Inside a robot's elbow housing, two cable trunks end in bulkhead sockets. Please design what holds them.

Looking along the housing's axis, with that axis as datum: two bosses with M5 threads stand at 31 mm left, 49 mm up and 49 mm down. The round wall inside has a radius of 78 mm. A servo motor fills the space from 18 mm right onward.

The power socket has an M28 thread and a hexagon of 34 mm; the signal socket has M24 and 30 mm. Their threads are 14 mm long, and each takes a lock nut 5 mm thick. Fitters pull the plugs by hand, and need both side by side. The sockets' metal shells must be earthed to the housing through this part. It is dry in there, but the arm brakes hard. 300 a year.

A flat plate is enough, as both bosses lie in one plane. I laser-cut it from 3 mm S235. It is zinc-plated and not painted, so that the shells earth through it and the bare, machined faces of the bosses.

The sockets go 46 mm left of the axis, 21 mm up and 21 mm down. Across corners the hexagons measure 39 and 35 mm, so 42 mm between centres leaves at least 5 mm between them. A rim of 21 mm radius round each centre backs the whole hexagon. Its farthest point is 72 mm from the housing's axis, 6 mm clear of the wall.

The outline is drawn tight round those two circles and a 7 mm radius at each screw. Its straight edge lies 24 mm left of the axis, which leaves 42 mm to the motor for the leads. The holes are 28.5 and 24.5 mm for the sockets, and 5.5 mm for the screws.

CAD program (FreeCAD, mm):

```python
"""Plug bracket."""

import math
import FreeCAD as App
import Part
from FreeCAD import Vector


def polar(radius, angle):
    return radius * math.cos(math.radians(angle)), radius * math.sin(math.radians(angle))


def grid(xs, ys):
    return [(x, y) for x in xs for y in ys]


CLEAR = {3: 3.4, 4: 4.5, 5: 5.5, 6: 6.6, 8: 9, 10: 11, 12: 13.5, 14: 15.5, 16: 18, 20: 22}
LID_T = 3
BRACKET_SCREWS = grid((-31,), (-49, 49))
BRACKET_SOCKETS = {"power": (-46, -21, 28), "signal": (-46, 21, 24)}


def band(circles):
    """The outline of a band drawn tight round circles (x, y, r), listed anticlockwise."""
    pairs = list(zip(circles, [*circles[1:], circles[0]]))
    ways = [math.degrees(math.atan2(b[1] - a[1], b[0] - a[0]) - math.acos((a[2] - b[2]) / math.dist(a[:2], b[:2]))) for a, b in pairs]
    on = lambda c, way: Vector(*c[:2], 0) + Vector(*polar(c[2], way), 0)
    edges = []
    for (a, b), before, after in zip(pairs, [ways[-1], *ways], ways):
        middle = before + (after - before) % 360 / 2
        edges.append(Part.Arc(on(a, before), on(a, middle), on(a, after)).toShape())
        edges.append(Part.LineSegment(on(a, after), on(b, after)).toShape())
    return Part.Wire(edges)


def drilled(shape, points, d, depth, above=1):
    for x, y in points:
        shape = shape.cut(Part.makeCylinder(d / 2, depth + above, Vector(x, y, LID_T - depth)))
    return shape


outline = band([(*BRACKET_SCREWS[1], 7), *((*BRACKET_SOCKETS[name][:2], 21) for name in ("signal", "power")), (*BRACKET_SCREWS[0], 7)])
bracket = Part.Face(outline).extrude(Vector(0, 0, LID_T))
bracket = drilled(bracket, BRACKET_SCREWS, CLEAR[5], LID_T + 1)
for x, y, thread in BRACKET_SOCKETS.values():
    bracket = drilled(bracket, [(x, y)], thread + 0.5, LID_T + 1)

result = bracket
Part.show(result)
```
